Coolant must stay out of a robot's upper arm where a small socket plate covers an opening in its roof. We need the seal for that joint, to IP67.

Take the centre of the opening as the datum. The opening is 50 x 22 mm with 6 mm corners. The plate is 72 x 34 mm with 4 mm corners, flat and 4.76 mm thick. Two M4 screws at 31 mm to each side, on the long centreline, pull it down into blind threads. Both faces are flat, one milled and one as rolled. Oil mist and cutting fluid reach the edge. The plate comes off now and then for service. Make it for 1,500 robots a year, one each.

Two flat faces and only two screws call for a soft flat seal that closes under little force. I take 1 mm nitrile sheet, which stands up to oil and coolant, and squeeze it to 0.8 mm.

The outline follows the plate but stays 0.3 mm inside it all round. The window matches the opening. Along the long sides this leaves a band 5.7 mm wide. Rubber keeps its volume, so at 0.8 mm thick that band spreads to 5.7 / 0.8 = 7.1 mm, about 0.7 mm to each side. Some 0.4 mm of rubber then shows past the plate's long edges, where it does no harm.

The screw holes are 4.5 mm. Between each hole and the window 3.75 mm of rubber remains, and that is the line that seals. Water that creeps down a screw stops in its blind thread.

The gasket has no feature in its thickness, so one stroke of a steel-rule die cuts outline, window and holes together.

The part in FreeCAD (millimetres):

```python
"""User plate gasket. The centre of the opening lies at x = 0, y = 85, and the gasket's underside on z = 0."""

import FreeCAD as App
import Part
from FreeCAD import Vector

CLEAR = 4.5  # clearance hole for an M4 screw
GASKET = 1
# x0, y0, x1, y1, corner radius
USER_PANEL, USER_WINDOW = (-36, 68, 36, 102, 4), (-25, 74, 25, 96, 6)
USER_SCREWS = [(31, 85), (-31, 85)]


def grown(outline, by):
    x0, y0, x1, y1, r = outline
    return (x0 - by, y0 - by, x1 + by, y1 + by, r + by)


def slab(outline, thick):
    """A plate with rounded corners, from z = 0 up."""
    x0, y0, x1, y1, r = outline
    box = Part.makeBox(x1 - x0, y1 - y0, thick, Vector(x0, y0, 0))
    upright = [e for e in box.Edges if e.BoundBox.ZLength > thick / 2]
    return box.makeFillet(r, upright)


outline = slab(grown(USER_PANEL, -0.3), GASKET)
window = slab(USER_WINDOW, GASKET)
holes = [Part.makeCylinder(CLEAR / 2, GASKET, Vector(x, y, 0)) for x, y in USER_SCREWS]

result = outline.cut([window] + holes)
Part.show(result)
```
